- Gives a removable servo cover something firm to screw to, inside the lower skin of a drone's stabilizer.
- Datum: centre of the cover.
- Lower skin: 1 mm plastic, gently curved, with a window 58.6 x 74.6 mm.
- Cover: 58 x 74 mm, 1.1 mm thick, flush with the skin's outside. It carries the servo, which has to pass through this part.
- Screws: four 2.2 x 6.5 mm tapping screws from below, on 49 x 65 mm. They come out at each servo change.
- Load: 77 N fore and aft from the pushrod at neutral, about 13 mm below the skin, and 89 N at full travel, nearer to it. The rod lies 21 mm to one side of the datum. That makes up to 31 N across a screw and 8 N along it.
- The stabilizer isn't sealed; salt water drains through.
- 20 a year.

A 1 mm skin can't hold a tapping screw, so the screws need bosses, and the bosses need a ring to spread their load into the skin. Printing in PA12 lets the ring follow the skin's curve, with no tool for 20 a year.

The ring is 2.3 mm thick. It reaches 2.5 mm beyond the cover's outline, which leaves a 2.2 mm strip to bond on the skin round the window. Inward it reaches 4 mm and makes a ledge for the cover. The opening that remains for the servo is 50 x 66 mm, less the screw bosses in its corners.

Each boss is 6 mm across and ends 8.5 mm under the outer surface. Its 1.7 mm pilot hole ends 7.2 mm under that surface, so a 6.5 mm screw doesn't touch the bottom. The screws cut their own thread in the nylon; at 8 N of pull it needs no metal insert.

A closed ring would keep water in. The only low way out of this part of the stabilizer is the servo arm's slot in the cover, and the ring stands 2.4 mm above the skin's inside, so about 50 ml of salt water would stay behind. An 8 mm gap right through the ring lets it run over the cover to the slot. The cover's inside lies only 0.1 mm higher than the skin's, which holds back less than 1 ml. The gap is in the middle of the side away from the rod, 25 mm clear of the screw bosses. It has to be kept free of adhesive when the ring is bonded in.

CAD program (FreeCAD, mm):

```python
"""Elevator servo frame. The origin is in the middle of the stabilizer's span, on the chord line, 30% behind the leading edge; x runs to port, y aft, z up.
The brief's datum, the centre of the cover, is at (34, 8.7, -13.7) on the outer surface."""

import math
import FreeCAD as App
import Part
from FreeCAD import Vector

BOND = 0.1  # glue line on a face
SKIN, TRAILING = 1, 0.7  # TRAILING: half the trailing edge's thickness
CHORD, THICK = 246, 0.11  # the stabilizer's section, the same all along its span
HINGE = 0.75
LINK_X, ROD = 17, 95
SERVO_COVER, COVER_SCREWS = (-12, 46, -44, 30), [(x, y) for x in (-7.5, 41.5) for y in (-39.5, 25.5)]
SERVO = Vector(LINK_X, (HINGE - 0.3) * CHORD - ROD, 0)


def spread(a, b, count):
    return [a + (b - a) * k / (count - 1) for k in range(count)]


def foil_point(x, u, depth=0):
    """At the share u of the chord, on the lower side, depth under the skin."""
    def skin(s):
        t = s * s
        half = 5 * THICK * CHORD * (0.2969 * s - 0.126 * t - 0.3516 * t ** 2 + 0.2843 * t ** 3 - 0.1036 * t ** 4) + TRAILING * t
        return Vector(x, (t - 0.3) * CHORD, -half)
    s = math.sqrt(u)
    along = (skin(s + 1e-4) - skin(s - 1e-4)).normalize()
    return skin(s) + along.cross(Vector(-depth, 0, 0))


def foil_layer(x0, x1, outer, inner, u0, u1):
    spots = spread(math.sqrt(u0), math.sqrt(u1), 19)
    first, second = [[foil_point(x0, s * s, depth) for s in spots] for depth in (outer, inner)]
    curves = []
    for points in (first, second):
        curve = Part.BSplineCurve()
        curve.interpolate(points)
        curves.append(curve.toShape())
    outline = Part.Wire([
        curves[0],
        Part.LineSegment(first[-1], second[-1]).toShape(),
        curves[1],
        Part.LineSegment(second[0], first[0]).toShape(),
    ])
    return Part.Face(outline).extrude(Vector(x1 - x0, 0, 0))


def cover_block(grow=0):
    """The servo's cover seen from above, drawn right through the stabilizer."""
    x0, x1, y0, y1 = SERVO_COVER
    block = Part.makeBox(x1 - x0 + 2 * grow, y1 - y0 + 2 * grow, 120, SERVO + Vector(x0 - grow, y0 - grow, -60))
    upright = [e for e in block.Edges if e.BoundBox.ZLength > 100]
    return block.makeFillet(max(5 + grow, 2), upright)


def cover_screws():
    """The places on the skin, each with the outward normal."""
    places = []
    for x, y in COVER_SCREWS:
        at = SERVO + Vector(x, y, 0)
        u = at.y / CHORD + 0.3
        here = foil_point(at.x, u)
        places.append((here, (here - foil_point(at.x, u, 1)).normalize()))
    return places


def servo_surround():
    """Bonded inside the lower skin; the cover is screwed to it"""
    frame = foil_layer(LINK_X - 30, LINK_X + 70, SKIN + BOND, 3.4, 0.12, 0.72).common(cover_block(2.5))
    frame = frame.cut(cover_block(-4))
    x, y = SERVO_COVER[1], sum(SERVO_COVER[2:]) / 2  # the middle of the side away from the rod
    frame = frame.cut(Part.makeBox(9, 8, 200, SERVO + Vector(x - 5, y - 4, -100)))  # lets water run to the arm's slot in the cover
    bosses = [Part.makeCylinder(3, 6.5, here - out * 2, out * -1) for here, out in cover_screws()]
    frame = frame.multiFuse(bosses).removeSplitter()
    holes = [Part.makeCylinder(0.85, 7.2, here, out * -1) for here, out in cover_screws()]
    return frame.cut(holes)


result = servo_surround()
Part.show(result)
```
